A resin hose is screwed by hand to a union at a pump's inlet. This part holds the union, and must lift out forward with union and tube still joined. Datum: x 0 at the guide block's end face, y 0 on the hose line, z 0 on the mounting plate.
- Union: axis at z 7.5, shoulder at x 5.5. The body is 9 mm across and 15 mm long; its first 8.5 mm has two flats, 6.7 mm apart. An M4 neck points toward −x and takes a nut at x −7.
- The union must not turn while the hose is tightened.
- The guide block has a T-shaped slot, open to the front: stem 7.4 mm wide, head 13.4 mm wide between x −2.8 and −7.2, floor at z 3.
- A lid closes the slot at z 14.
- Make one a year.

One piece has a cross bore, a window and a key, so it is printed in nylon powder, which needs no supports inside them and no tooling.

The body is 20.5 × 14.5 × 15 mm and ends flush with the union. A window 7 mm wide takes the union's flats with 0.15 mm on each side, and that stops it turning. Beyond the window, a 9.4 mm bore guides the round part. The shoulder bears on a 5.5 mm wall with a 4.5 mm hole for the neck.

The key has a 7 mm stem and a 13 mm head, 4 mm long. The nut bears on the head, so union, wall and key are clamped together. The key spans z 3.4 to 14: it stays clear of the slot's floor, the body rests on the plate, and the lid keeps the key down. One window wall has a shallow dip and a 0.6 mm slit.

The model, in CadQuery:

```python
"""Inlet bracket. Carries the union, whose flats lie between the window's walls. X = 0 butts against the guide block; the lid holds its key down."""

import cadquery as cq

M4_CLEAR = 4.5
LEAD_IN = 0.3
CHEEK_T = 6
TRACK_T = 8
TRACK_Z = CHEEK_T
COVER_Z = TRACK_Z + TRACK_T
INLET_Z = 7.5
BAY_FLOOR = 3
BRACKET_L, BRACKET_W, BRACKET_ROUND = 20.5, 14.5, 1.5
BRACKET_WALL, WINDOW_L, WINDOW_W, SLIT_AT, SLIT_W = 5.5, 9.5, 7, 9, 0.6
DIP_X, DIP_DEPTH, DIP_SLOPE, LIP_R = (4, 14.5), 0.7, 1.5, 1
TEE_STEM_L, TEE_STEM_W, TEE_HEAD_L, TEE_HEAD_W, TEE_PLAY = 3, 7, 4, 13, 0.2  # the bracket's key in the block
UNION_D = 9
UNION_FLAT_L = 8.5
UNION_PLAY = 0.2
UNION_L = BRACKET_L - BRACKET_WALL


def tee_outline():
    """The bracket's key; X = 0 is the guide block's end face."""
    stem_y = TEE_STEM_W / 2
    arc_y = (TEE_HEAD_W - TEE_HEAD_L) / 2
    near_x, mid_x, far_x = -TEE_STEM_L, -TEE_STEM_L - TEE_HEAD_L / 2, -TEE_STEM_L - TEE_HEAD_L
    return (
        cq.Workplane("XY")
        .moveTo(0, -stem_y)
        .lineTo(0, stem_y)
        .lineTo(near_x, stem_y)
        .lineTo(near_x, arc_y)
        .threePointArc((mid_x, TEE_HEAD_W / 2), (far_x, arc_y))
        .lineTo(far_x, -arc_y)
        .threePointArc((mid_x, -TEE_HEAD_W / 2), (near_x, -arc_y))
        .lineTo(near_x, -stem_y)
        .close()
    )


top, low = BRACKET_W / 2, BRACKET_W / 2 - DIP_DEPTH

tee = (
    tee_outline()
    .extrude(COVER_Z - BAY_FLOOR - 2 * TEE_PLAY)
    .faces("<Z")
    .edges("not >X")
    .chamfer(LEAD_IN)
    .translate((0, 0, BAY_FLOOR + 2 * TEE_PLAY))
)

window = (
    cq.Workplane("XY")
    .center(BRACKET_WALL + WINDOW_L / 2, 0)
    .rect(WINDOW_L, WINDOW_W)
    .extrude(2 * INLET_Z)
)

# the slit opens into the dip over two rounded lips
slit = (
    cq.Workplane("XY")
    .moveTo(SLIT_AT - SLIT_W / 2, 0)
    .lineTo(SLIT_AT - SLIT_W / 2, low - LIP_R)
    .tangentArcPoint((-LIP_R, LIP_R))
    .lineTo(DIP_X[0] + DIP_SLOPE, low)
    .lineTo(DIP_X[0], top)
    .lineTo(SLIT_AT, BRACKET_W)
    .lineTo(DIP_X[1], top)
    .lineTo(DIP_X[1] - DIP_SLOPE, low)
    .lineTo(SLIT_AT + SLIT_W / 2 + LIP_R, low)
    .tangentArcPoint((-LIP_R, -LIP_R))
    .lineTo(SLIT_AT + SLIT_W / 2, 0)
    .close()
    .extrude(2 * INLET_Z)
)

inlet = cq.Workplane("YZ", origin=(BRACKET_L, 0, INLET_Z))
bore_d = UNION_D + 2 * UNION_PLAY

bracket = (
    cq.Workplane("XY")
    .box(BRACKET_L, BRACKET_W, 2 * INLET_Z, centered=(False, True, False))
    .edges("|Z and >X")
    .fillet(BRACKET_ROUND)
    .faces(">Z")
    .edges("not <X")
    .fillet(BRACKET_ROUND - 0.5)
    .cut(window)
    .cut(slit)
    .union(tee)
    .copyWorkplane(inlet)
    .cboreHole(M4_CLEAR, bore_d, UNION_L - UNION_FLAT_L + 2 * UNION_PLAY)
    .copyWorkplane(inlet)
    .cskHole(bore_d, bore_d + 2 * LEAD_IN, 90, depth=1)
)

result = bracket
```
